Two of these, back to back, form a four-way LC coupler. Datum: their joint, where the fibres meet. Sizes in mm.

- **Plugs (IEC 61754-20):** pitch 6.25, port 4.69 square, neck 3.45, keyway 2.65; catch 9.9 from datum, plug reaching 8.6 past it; nose bore 3.1.
- **Sleeves:** 1.62 × 6.8, centred on datum, floating; ferrule 1.249.
- **Panel:** opening 9.65 × 26.05. Two M2 screws, 30.8 apart, heads 3.5, clamp both halves, 3.0 thick together.
- **Clip:** 0.15 strip, centred 6.6 from datum; pads 6.5 × 8.8 on both short sides, inner faces 25.3 apart; 4.5 band round one long side, 4.55 from centre.
- **Dust caps:** bore 2.7, stretched over the sleeve's housing.

Loads: plug pull 40 N, push 100 N, side knock 50 N. V-0, heather violet, −20 to +60 °C; 72,000 a year.

One moulding serves both ends, because each rib and dowel has its groove or hole mirrored across the middle. It is PBT-GF30 V0, coloured through. Ultrasound welds three 0.9 mm ribs a half into 0.7 mm grooves, while a dowel with 0.04 mm of play keeps the sleeves' rooms in line.

The 9.4 × 25.7 mm body passes the opening; 1.5 mm ears take the screws. Fibres sit 1.4 mm off centre to make room for the latch, whose windows end at the 9.9 mm catch. The floor, at 0.9 mm, gives the plug 0.4 mm of overtravel.

Ports have half a degree of draft, with five parallel lands holding 4.69 mm to the mouth. The 2.9 mm sleeve tube is moulded with a 1.4 mm bore, then drilled to 1.75 mm, because a 0.58 mm wall is risky to mould. The undrilled lip retains the sleeve. Pockets 0.2 mm deep and a 0.15 mm groove seat the clip.

The part in FreeCAD (millimetres):

```python
"""Adapter half. Two of these, welded back to back, hold four sleeves. Undrilled, it is the moulding."""

from math import radians, tan
import FreeCAD as App
import Part
from FreeCAD import Vector

SCREW_PITCH = 30.8
BODY_W, BODY_H, BODY_L, BODY_R = 9.4, 25.7, 14.8, 0.4
EAR_H, EAR_T = 34.7, 1.5
EAR_HOLE = 2.3
SCOOP_R, SCOOP_W = 3, 2.7  # room for the finger on the plug's latch
PORTS, PORT_PITCH, PORT_X = 4, 6.25, 1.4
PORT, NECK_W, KEY_W = 4.69, 3.45, 2.65
RAIL_TOP, CHANNEL_TOP, KEY_TOP = 3.3, 4.35, 5.3
CATCH, WINDOW_L, WINDOW_W = 9.9, 2.8, 1
RAMP_AT, RAMP_ANGLE = 10.2, 30  # leads the shoulders of the plug's latch from the keyway's roof under the catch
NOTCH_W, NOTCH_H, NOTCH_L = 5.1, 1.1, 3  # across the two corners of the mouth away from the latch
FLOOR = 0.9  # lets the plug go 0.4 past its catch, so that the latch can swing up
DRAFT, TRUE_AT = 0.5, 3  # walls and tubes have their sizes at this length
LAND_W, LAND_GAP = 0.4, 3.7  # parallel lands on the drafted walls guide the plug at the port's size up to the mouth
TUBE_D, LIP_D = 2.9, 1.4  # the tube holds the sleeve, and enters the plug's nose bore of 3.1
TUBE_END, LEAD_IN = 4, 0.2
TUBE_BORE, DRILL_POINT = 1.75, 118  # the sleeve's room is drilled, as the 0.6 wall round it is too thin for this resin to fill
FUNNEL = 0.3  # gathers the sleeve as the halves close
RIBS = [(0.8, PORT_PITCH, 6, 0), (3.1, 14.9, 3, 90), (-3.1, -14.9, 3, 90)]  # x, z, length, angle
RIB_W, RIB_H, RIB_LEAD = 0.9, 0.9, 0.15  # as moulded
MELT, WELL, GUTTER = 0.2, 0.1, 0.3  # a rib's oversize, and the room for that melt under its tip and round its root
DOWEL_X, DOWEL_D, DOWEL_H, DOWEL_PLAY = -3.6, 1, 1.6, 0.04  # stays cold, and enters before the ribs touch
SLEEVE_L = 6.8
SLEEVE_FLOAT = 0.2
SEAT_Y, POCKET_W, POCKET_L, POCKET_DEPTH = 6.6, 7, 9, 0.2
GROOVE_W, GROOVE_DEPTH = 4.7, 0.15
CLIP_R = 0.9
PORT_Z = [(i - (PORTS - 1) / 2) * PORT_PITCH for i in range(PORTS)]
SCOOP_X = SCOOP_W - SCOOP_R - BODY_W / 2
TUBE_DEPTH = (SLEEVE_L + SLEEVE_FLOAT) / 2
DOWEL_DEPTH = DOWEL_H + LEAD_IN
SEAT_X, SEAT_Z = BODY_W / 2 - GROOVE_DEPTH, BODY_H / 2 - POCKET_DEPTH
SLOPE = tan(radians(DRAFT))


def profile(points):
    """A face in the XY plane with these corners."""
    corners = [Vector(x, y, 0) for x, y in points]
    return Part.Face(Part.makePolygon(corners + corners[:1]))


def rounded_block(width, height, length, radius):
    """A block from the weld face towards the mouth, with its four long edges rounded."""
    block = Part.makeBox(width, length, height, Vector(-width / 2, -length, -height / 2))
    long_edges = [e for e in block.Edges if abs(e.tangentAt(e.FirstParameter).y) > 0.9]
    return block.makeFillet(radius, long_edges)


def drafted_box(x_low, x_high, width, start):
    """A box from the length start to the mouth, with its four walls opening towards the mouth."""
    a, b = (start - TRUE_AT) * SLOPE, (BODY_L - TRUE_AT) * SLOPE
    return Part.makeWedge(
        x_low - b, -BODY_L, -width / 2 - b, -width / 2 - a, x_low - a,
        x_high + b, -start, width / 2 + b, width / 2 + a, x_high + a,
    )


def port_room():
    """One keyed LC port about its fibre, from floor to mouth."""
    side = PORT_X + BODY_W / 2 + 0.2  # just past the body's side
    ramp_end = RAMP_AT + (side - CHANNEL_TOP) / tan(radians(RAMP_ANGLE))
    room = drafted_box(-PORT / 2, PORT / 2, PORT, FLOOR)
    for low, high, width in ((0, CHANNEL_TOP, NECK_W), (RAIL_TOP, CHANNEL_TOP, PORT), (0, KEY_TOP, KEY_W)):
        room = room.fuse(drafted_box(-high, -low, width, FLOOR))
    ramp = (
        profile([(-CHANNEL_TOP, -RAMP_AT), (-side, -ramp_end), (-side, -BODY_L), (-CHANNEL_TOP, -BODY_L)])
        .extrude(Vector(0, 0, 2 * PORT))
        .translated(Vector(0, 0, -PORT))
        .common(drafted_box(-side, -RAIL_TOP, PORT, RAMP_AT))
    )
    room = room.fuse(ramp).fuse(drafted_box(PORT / 2 - NOTCH_H, PORT / 2, NOTCH_W, BODY_L - NOTCH_L))

    # Guide lands on both sides, on the back and under both rails
    land_z = (LAND_GAP + LAND_W) / 2
    land_end = -TRUE_AT - BODY_L
    plug = Part.makeBox(PORT, BODY_L, PORT, Vector(-PORT / 2, land_end, -PORT / 2))
    lands = Part.makeCompound([
        Part.makeBox(LAND_W, BODY_L, LAND_W, Vector(x - LAND_W / 2, land_end, z - LAND_W / 2))
        for x, z in [(0, PORT / 2), (0, -PORT / 2), (PORT / 2, 0), (-PORT / 2, land_z), (-PORT / 2, -land_z)]
    ])
    return room.cut(lands.cut(plug))


def rib_outlines(extra, side=1):
    """The ribs on the weld face, larger by extra; side -1 is where those of the other half land."""
    outlines = []
    r = (RIB_W + extra) / 2
    for x, z, length, angle in RIBS:
        c = (length - RIB_W) / 2
        outline = Part.Face(Part.Wire([
            Part.LineSegment(Vector(-c, 0, -r), Vector(c, 0, -r)).toShape(),
            Part.Arc(Vector(c, 0, -r), Vector(c + r, 0, 0), Vector(c, 0, r)).toShape(),
            Part.LineSegment(Vector(c, 0, r), Vector(-c, 0, r)).toShape(),
            Part.Arc(Vector(-c, 0, r), Vector(-c - r, 0, 0), Vector(-c, 0, -r)).toShape(),
        ]))
        outline.rotate(Vector(0, 0, 0), Vector(0, -1, 0), angle)
        outline.translate(Vector(x, 0, side * z))
        outlines.append(outline)
    return Part.makeCompound(outlines)


drilled = True

port, fibres = port_room(), [(PORT_X, z) for z in PORT_Z]
ears = rounded_block(BODY_W, EAR_H, EAR_T, BODY_R)
for z in (SCREW_PITCH / 2, -SCREW_PITCH / 2):
    ears = ears.cut(Part.makeCylinder(EAR_HOLE / 2, EAR_T, Vector(0, 0, z), Vector(0, -1, 0)))
half = rounded_block(BODY_W, BODY_H, BODY_L, BODY_R).fuse(ears)
for x, z in fibres:
    half = half.cut(port.translated(Vector(x, 0, z)))
half = half.cut(Part.makeCylinder(SCOOP_R, BODY_H, Vector(SCOOP_X, -BODY_L, -BODY_H / 2)))

# Windows in the channel's roof: the shoulders of the plug's latch spring up behind their front ends
window_x = PORT_X - (RAIL_TOP + CHANNEL_TOP) / 2
windows = Part.makeCompound([
    Part.makeBox(
        BODY_W / 2, WINDOW_L, WINDOW_W,
        Vector(window_x - BODY_W / 2, -CATCH, z + s * (PORT - WINDOW_W) / 2 - WINDOW_W / 2),
    )
    for z in PORT_Z for s in (-1, 1)
])
half = half.cut(windows)

# Sleeve tubes, each with a lip that keeps the sleeve in
root_r = TUBE_D / 2 + TRUE_AT * SLOPE
tip_r = TUBE_D / 2 - (TUBE_END - TRUE_AT) * SLOPE
tube = profile([
    (0, 0), (root_r, 0), (tip_r + LEAD_IN * SLOPE, LEAD_IN - TUBE_END),
    (tip_r - LEAD_IN, -TUBE_END), (0, -TUBE_END),
]).revolve(Vector(0, 0, 0), Vector(0, 1, 0), 360)
bore = profile([
    (0, 0), (LIP_D / 2, 0), (LIP_D / 2, LEAD_IN - TUBE_END),
    (LIP_D / 2 + LEAD_IN, -TUBE_END), (0, -TUBE_END),
]).revolve(Vector(0, 0, 0), Vector(0, 1, 0), 360)
if drilled:
    drill = profile([
        (0, 0), (TUBE_BORE / 2 + FUNNEL, 0), (TUBE_BORE / 2, -FUNNEL), (TUBE_BORE / 2, -TUBE_DEPTH),
        (0, -TUBE_DEPTH - TUBE_BORE / 2 / tan(radians(DRILL_POINT / 2))),
    ]).revolve(Vector(0, 0, 0), Vector(0, 1, 0), 360)
    bore = bore.fuse(drill)
for x, z in fibres:
    half = half.fuse(tube.translated(Vector(x, 0, z))).cut(bore.translated(Vector(x, 0, z)))

# Clip seat
seat = rounded_block(2 * SEAT_X, 2 * SEAT_Z, GROOVE_W, CLIP_R).translated(Vector(0, GROOVE_W / 2 - SEAT_Y, 0))
groove = Part.makeBox(BODY_W, GROOVE_W, BODY_H, Vector(0, -SEAT_Y - GROOVE_W / 2, -BODY_H / 2)).cut(seat)
pockets = Part.makeCompound([
    Part.makeBox(
        POCKET_W, POCKET_L, 2 * POCKET_DEPTH,
        Vector(-POCKET_W / 2, -SEAT_Y - POCKET_L / 2, z - POCKET_DEPTH),
    )
    for z in (BODY_H / 2, -BODY_H / 2)
])
half = half.cut(groove).cut(pockets)

# Weld: ribs that stand in gutters, and their grooves
ribs = rib_outlines(0).extrude(Vector(0, GUTTER + RIB_H, 0)).translated(Vector(0, -GUTTER, 0))
ribs = ribs.makeChamfer(RIB_LEAD, [e for e in ribs.Edges if e.CenterOfMass.y > RIB_H - 0.01])
half = (
    half.cut(rib_outlines(2 * GUTTER).extrude(Vector(0, -GUTTER, 0)))
    .fuse(ribs)
    .cut(rib_outlines(-MELT, side=-1).extrude(Vector(0, -RIB_H - WELL, 0)))
)

# Dowel and its hole
dowel = Part.makeCylinder(DOWEL_D / 2, DOWEL_H, Vector(DOWEL_X, 0, PORT_PITCH), Vector(0, 1, 0))
dowel = dowel.makeChamfer(LEAD_IN, [e for e in dowel.Edges if e.CenterOfMass.y > DOWEL_H - 0.01])
dowel_hole = Part.makeCylinder(
    (DOWEL_D + DOWEL_PLAY) / 2, DOWEL_DEPTH, Vector(DOWEL_X, 0, -PORT_PITCH), Vector(0, -1, 0)
)
half = half.fuse(dowel).cut(dowel_hole)

result = half.removeSplitter()
Part.show(result)
```
